A probe station's microscope is focused by hand with a rack and pinion. This shaft joins two knobs to the pinion. Datum: the middle of the focus block; lengths along the shaft.
- Block: 68 wide, aluminium, bored 6 in line. It is open between -7 and 15, where the pinion sits.
- Pinion: 6 mm bore, M3 set screw at 8.5. It is put in the opening first, and the shaft is then pushed through from one side.
- Knobs: 6 mm blind bores that end at -54.1 and 54.7. Their M4 set screws stand at -49.6 and 50.2; the places vary by some tenths.
- All three screws are tightened from the front.
- A friction spring pushes the right knob outward with 110 N.
- Against the end stops a hand may turn with 2 N m.
- It must turn smoothly without play that can be felt.
- Quantity: 60 a year.

As the shaft is pushed through block and pinion, it can have no shoulder: one diameter from end to end, 5.96 in the 6 mm bores. It is stainless 303, faced and chamfered, then ground to that fit, so it runs smoothly in aluminium and needs no plating that would change its size.

At 107 long it stops 0.6 and 1.2 short of the bottoms of the knobs' bores, so neither knob is held off its washer.

Three flats, all on the front, take the set screws. A screw on the round would raise a burr and jam the shaft in its bores when it is drawn out. Each flat is 7 long, so a knob can shift a little and its screw still lands flat. If the spring makes a screw slip, the end of the flat catches it.

The flats are 0.5 deep. Counted there as a 5.5 mm round, the shaft sees 16 x 2000 / (π x 5.5³) = 61 MPa of shear at 2 N m, which 303 bears.

The model, in build123d:

```python
"""Focus shaft."""

from build123d import *

WAYS = {"+X": (1, 0, 0), "-X": (-1, 0, 0), "+Y": (0, 1, 0), "-Y": (0, -1, 0), "+Z": (0, 0, 1), "-Z": (0, 0, -1)}
CENTRE = [(0, 0)]
CUT = Mode.SUBTRACT


def both(half, middle=0):
    return middle - half, middle + half


def grid(us, vs):
    return [(u, v) for u in us for v in vs]


SLIP = 0.02  # what the shaft is smaller than its bores, in radius
FOCUS_BLOCK = (68, 50)
KNOB_SCREW_Z = 14
FOCUS_BORE = 6
SHAFT_FLATS = (8.5, *both(FOCUS_BLOCK[0] / 2 + KNOB_SCREW_Z + 1))


def raise_sketch(sketch, axis, span, mode):
    low, high = sorted(span)
    plane = {"X": Plane.YZ.offset(low), "Y": Plane.XZ.offset(-low), "Z": Plane.XY.offset(low)}[axis]
    extrude(plane * sketch, amount=high - low, dir=WAYS["+" + axis], mode=mode)


def pads(size, axis, span, points=CENTRE, r=0, mode=Mode.ADD):
    """Rectangles with corner radius r, centred on the points and extruded."""
    with BuildSketch(mode=Mode.PRIVATE) as sketch:
        with Locations(*points):
            RectangleRounded(*size, r) if r else Rectangle(*size)
    raise_sketch(sketch.sketch, axis, span, mode)


def boss(d, axis, span, points=CENTRE, mode=Mode.ADD):
    with BuildSketch(mode=Mode.PRIVATE) as sketch:
        with Locations(*points):
            Circle(d / 2)
    raise_sketch(sketch.sketch, axis, span, mode)


half = FOCUS_BLOCK[0] / 2 + KNOB_SCREW_Z + 5.5
with BuildPart() as shaft:
    boss(FOCUS_BORE - 2 * SLIP, "Z", both(half))
    chamfer(shaft.edges().filter_by(GeomType.CIRCLE), 0.4)
    pads((8, 7), "X", (2.5, 3), grid([0], SHAFT_FLATS), mode=CUT)

result = shaft.part
```
